We need a lid for the torso of a 2 kg desktop robot that also carries the servo turning its head. The datum is the head's vertical pan axis, with heights from the torso's underside.

The front plate's inner face is 19 forward and the back plate's 27 back; both have 2.2 mm holes 31.5 either side, 100 up. The side plates' inner faces are 45.5 out, and the lid's top should be at 106. The pan servo hangs below: its two lugs lie at 100 up, with 2.2 mm holes 8.3 forward and 19.3 back. Its horn has an 8 mm hub from 104 to 106.5 and above that an 18.5 mm disc. Beside the servo's tail, a 3 mm camera lead comes down on one side and a 1.2 mm servo lead on the other, each about 20 to 26 out and 16 back, in rubber. The servo stalls at 0.15 N m. Keep it light, and let warm air out. Yearly need: 1,000.

The load is small: 150 N mm over lugs 27.6 apart is 5.4 N at each. So 1.5 mm 5052-H32 is ample, and its laser-cut blank takes only two bends.

The flat top stops 0.2 mm short of each side plate. Front and rear flanges, 70 wide, fold down against the plates and carry miniature clinch nuts, because the sheet is thinner than an M2 screw's diameter. The hub passes through a 9 mm hole, and the horn's disc turns 0.5 above the sheet. Two 3.6 mm holes take clinch standoffs, which hold the servo's lugs 4.5 below the underside.

Each lead gets a slot of 22 x 6 mm for an oval slit grommet. Two windows of 30 x 18 mm take out weight and let heat rise. They leave 5 mm of sheet before the slots.

The model, in build123d:

```python
"""Deck."""

import math
from build123d import *

T = 1.5
SMALL_NUT_HOLE = 3.6
TORSO_X = 47
TORSO_H = 106
TORSO_FRONT = -19
TORSO_BACK = 27
DECK_SCREW = (31.5, 100)
DECK_WINDOW, DECK_WINDOW_AT = (30, 18, 4), (26, -1)
DECK_GROMMET = (26, 16)
DECK_SLOT = (22, 6)
MICRO_LUGS = (8.3, -19.3)
MICRO_HUB_D = 8


def outline(*corners):
    """A polygon; a third number rounds that corner."""
    with BuildSketch() as shape:
        Polygon(*[c[:2] for c in corners], align=None)
        for x, y, radius in (c for c in corners if len(c) == 3):
            fillet(shape.vertices().sort_by_distance((x, y, 0))[0], radius)
    return shape.sketch


def symmetric(*half):
    return outline(*half, *[(-c[0], *c[1:]) for c in reversed(half)])


def panel(x0, x1, y0, y1, radius=0):
    return outline(*[(x, y, radius) if radius else (x, y) for x, y in ((x0, y0), (x1, y0), (x1, y1), (x0, y1))])


def pairs(*points):
    return [(s * x, y) for x, y in points for s in (-1, 1)]


def holes(diameter, points):
    with Locations(*points):
        Circle(diameter / 2, mode=Mode.SUBTRACT)


def windows(size, points):
    """size: length, width and corner radius."""
    with Locations(*points):
        RectangleRounded(*size, mode=Mode.SUBTRACT)


def fold(plane, start, end, angle, t=T):
    """Bends the sheet that lies on plane, left of the edge from start to end, toward the plane's normal.
    Returns the plane of the new flange: origin across from start, y away from the bend."""
    a, b = (plane.from_local_coords(p) for p in (start, end))
    root = Plane(a, x_dir=a - b, z_dir=plane.z_dir)
    hinge = Axis(a + plane.z_dir * (2 * t if angle > 0 else -t), root.x_dir * math.copysign(1, angle))
    section = Face(Wire.make_polygon([a, b, b + plane.z_dir * t, a + plane.z_dir * t]))
    revolve(section, hinge, abs(angle))
    turn = lambda v: v.rotate(Axis((0, 0, 0), hinge.direction), abs(angle))
    return Plane(hinge.position + turn(a - hinge.position), x_dir=turn(root.x_dir), z_dir=turn(root.z_dir))


def facing_front(y):
    return Plane.XZ.offset(-y)


top, front, rear, half = Plane.XY.offset(TORSO_H - T), TORSO_FRONT + 2 * T, TORSO_BACK - 2 * T, DECK_SCREW[0] + 3.5
with BuildPart() as part:
    with BuildSketch(top):
        add(panel(T + 0.2 - TORSO_X, TORSO_X - T - 0.2, front, rear, 1))
        holes(MICRO_HUB_D + 1, [(0, 0)])
        holes(SMALL_NUT_HOLE, [(0, -y) for y in MICRO_LUGS])
        with Locations(*pairs(DECK_GROMMET)):
            SlotOverall(*DECK_SLOT, mode=Mode.SUBTRACT)
        windows(DECK_WINDOW, pairs(DECK_WINDOW_AT))
    extrude(amount=T)
    fold(top, (-half, front), (half, front), -90)
    fold(top, (half, rear), (-half, rear), -90)
    with BuildSketch(facing_front(TORSO_FRONT + T), facing_front(TORSO_BACK)):
        add(symmetric((half, TORSO_H - 2 * T), (half, DECK_SCREW[1] - 3.2, 2)))
        holes(SMALL_NUT_HOLE, pairs(DECK_SCREW))
    extrude(amount=T)

result = part.part
```
